Three identical non-return flaps are wanted in each pool cleaning robot: one over the intake, two under drain slots in the belly. With 60,000 robots a year that makes 180,000. Measure from the line of the fixing screws.
- The openings lie between 9 and 35.5 mm from that line, and up to 45 mm either side of the middle.
- Three screws, at the middle and 36 mm either side, pass through 5.5 mm collars. A bar reaching 4.5 mm either side of the line clamps the flap into a gap of 0.88 mm.
- The flap must open by 50° with a gentle flow and close by itself.
- Shut over the intake it holds back 100 mm of water; ribs 30 mm apart support it there.
- Chlorinated water, 5 to 35 °C, years of sun.

A flap that hinges by bending needs no pin that sand could jam. Silicone sheet stays soft in the cold and bears chlorine and sun, and a flat shape can be cut on a steel-rule die without a mould.

The sheet is 1 mm thick. In the 0.88 mm gap it is squeezed by 12%, enough to grip. The ribs leave it small spans to bridge: 100 mm of water is only 1 kPa, or about 2.3 N over the whole intake.

It measures 44 x 96 mm and runs from 6 mm behind the screw line to 38 mm in front, so it laps the openings by 2.5 mm at the free edge and 3 mm at each end. The three holes are 5.8 mm, to drop over the collars with some play. Corners have 3 mm radii. The outline is symmetrical, so either face may lie up.

CAD program (build123d, mm):

```python
"""Flap."""

import math
from build123d import *

FLAP_T, FLAP_L, FLAP_W, FLAP_EDGE, FLAP_HOLE_D = 1, 44, 96, 4.5, 5.8
FLAP_SCREWS_Y = (-36, 0, 36)


def slope(degrees):
    return math.tan(math.radians(degrees))


def oblong(x0, x1, y0, y1, r=0):
    return [(x0, y0, r), (x1, y0, r), (x1, y1, r), (x0, y1, r)]


def outline(plan, inset=0, z=0):
    """The face of a plan, set in on all sides, at a height."""
    points = [Vector(x, y, z) for x, y, _ in plan]
    hand = math.copysign(1, sum(a.cross(b).Z for a, b in zip(points, points[1:] + points[:1])))
    corners = []
    for k, point in enumerate(points):
        a, b = (point - points[k - 1]).normalized(), (points[(k + 1) % len(points)] - point).normalized()
        point += Vector(0, 0, hand).cross(a + b) * (inset / (1 + a.dot(b)))
        radius = plan[k][2] and max(plan[k][2] - math.copysign(1, hand * a.cross(b).Z) * inset, 0.6)
        reach = radius * slope(a.get_angle(b) / 2)
        corners.append((point - a * reach, a, point + b * reach))
    edges = []
    for (start, way, end), (following, _, _) in zip(corners, corners[1:] + corners[:1]):
        if (end - start).length > 1e-6:
            edges.append(Edge.make_tangent_arc(start, way, end))
        if (following - end).length > 1e-6:
            edges.append(Edge.make_line(end, following))
    return Face(Wire(edges))


def lofted(faces, ruled=True):
    return Solid.make_loft([face.outer_wire() for face in faces], ruled)


def prism(plan, z0, z1, inset=0, draft=0):
    """A plan raised from z0 to z1, narrowing on the way by the draft."""
    face = outline(plan, inset, z0)
    return lofted([face, outline(plan, inset + abs(z1 - z0) * slope(draft), z1)]) if draft else Solid.extrude(face, (0, 0, z1 - z0))


FLAP_PLAN = oblong(-FLAP_EDGE - 1.5, FLAP_L - FLAP_EDGE - 1.5, -FLAP_W / 2, FLAP_W / 2, 3)

with BuildPart() as flap:
    add(prism(FLAP_PLAN, 0, FLAP_T))
    with Locations(*[(0, y) for y in FLAP_SCREWS_Y]):
        Hole(FLAP_HOLE_D / 2)

result = flap.part
```
